A cylinder's rod drives a guided plate whose line of travel never quite matches its own. The part wanted here ends the rod and is held captive, but loose, against the plate. Distances are from the plate's inner face.

- It is trapped in a pocket 14.7 mm across and 4.25 mm deep, which opens at the plate. A 10.7 mm neck leads out. One 0.8 mm wear ring, 10.7 mm bore, lies at each end of the pocket.
- It must float 0.6 mm each way and 0.25 mm endways.
- The rod is #10-32 with a 3.7 mm dog point, 2.5 mm long. Its tip must come to rest at 10.55 mm without any setting.
- A 5/64 in hex key has to reach a socket in that tip from the plate's side.
- A 3.1 mm jam nut follows. The cylinder's nose comes to 25 mm when the plate meets its bumpers, and to 24.4 mm when they give; it must not be touched.
- A spanner holds the part during fitting.
- Push 112 N, pull 100 N; 1,500 a year.

Captive and loose means a flange in a pocket. The flange is 13.5 mm across and 2.4 mm thick, and the shank 9.5 mm, so each has 0.6 mm all round. With two 0.8 mm rings the thickness leaves 0.25 mm end play.

The piece is turned and tapped from free-cutting steel bar, its flats milled, then nickel plated. On the ring the thrust spreads to under 3 MPa.

Its overall length is 18.4 mm. A flat floor lies 8.65 mm down the threaded end, where the rod's point stops; that fixes the rod's place with no measuring. A 2.6 mm hole runs on through the flange for the key. It is narrower than the 3.7 mm dog, so the point still has a seat.

Flats 7.9 mm across, 4.6 mm long, sit at the rod's end, where a spanner reaches them. With the jam nut on and the end play taken up, 2.45 mm stays free to the cylinder's nose as the plate meets its bumpers, and 1.85 mm when they give.

CAD program (FreeCAD, mm):

```python
"""Coupler stem. The flange at z = 0, which lies 0.8 mm from the plate's inner face; the piston rod screws into the other end until its point stands on the flat floor."""

import FreeCAD as App
import Part
from FreeCAD import Vector

ROD_THREAD_D, ROD_THREAD_DRILL = 4.76, 4.05  # No. 10-32 on the 3/16 in rod; the stem's and jam nut's threads stand at this size too
EDGE = 0.3  # edge break
EXTENDED = 0.8  # how far the plate stands off the front bumpers
OVERTRAVEL = 1.5  # between piston and cap at either end of the stroke: a bumper gives 0.6 at most, and the lengths stray as much
FRONT_SLOT_L = 25.7
NOSE_WALL = 5.8
BUMPER_T = 3.2
STEM_D, STEM_L, STEM_FLATS, STEM_FLATS_L = 9.5, 18.4, 7.9, 4.6
STEM_THREAD_DEPTH, KEY_HOLE_D = 7.4, 2.6  # the rod's key passes through the flange
FLANGE_D, FLANGE_T = 13.5, 2.4
END_PLAY = 0.25
RING_T = 0.8
NOSE_L = 9.7
ROD_END_L = 12.7
PLATE_X = -BUMPER_T - EXTENDED  # its inner face
STEM_X = PLATE_X + RING_T
NOSE_X = FRONT_SLOT_L + NOSE_WALL - NOSE_L
ROD_X = NOSE_X - ROD_END_L - OVERTRAVEL - END_PLAY - EXTENDED
STEM_FLOOR_DEPTH = STEM_X + STEM_L - ROD_X


def rim(part, d, z):
    """The round edges of diameter d at height z."""
    return [e for e in part.Edges if isinstance(e.Curve, Part.Circle)
            and abs(2 * e.Curve.Radius - d) < 1e-3 and abs(e.Curve.Center.z - z) < 1e-3]


def cut_flats(across, length, top, d):
    """The two blocks that leave spanner flats, facing X, on the top of a round piece."""
    return Part.makeCompound([Part.makeBox(d, 2 * d, length, Vector(x, -d, top - length))
                              for x in (-across / 2 - d, across / 2)])


stem = Part.makeCylinder(FLANGE_D / 2, FLANGE_T)
stem = stem.fuse(Part.makeCylinder(STEM_D / 2, STEM_L)).removeSplitter()
stem = stem.makeChamfer(EDGE, rim(stem, FLANGE_D, 0) + rim(stem, FLANGE_D, FLANGE_T) + rim(stem, STEM_D, STEM_L))
stem = stem.cut(Part.makeCylinder(KEY_HOLE_D / 2, STEM_L))
stem = stem.cut(Part.makeCylinder(ROD_THREAD_DRILL / 2, STEM_FLOOR_DEPTH, Vector(0, 0, STEM_L - STEM_FLOOR_DEPTH)))
stem = stem.cut(Part.makeCylinder(ROD_THREAD_D / 2, STEM_THREAD_DEPTH, Vector(0, 0, STEM_L - STEM_THREAD_DEPTH)))
stem = stem.cut(cut_flats(STEM_FLATS, STEM_FLATS_L, STEM_L, STEM_D))

result = stem.removeSplitter()
Part.show(result)
```
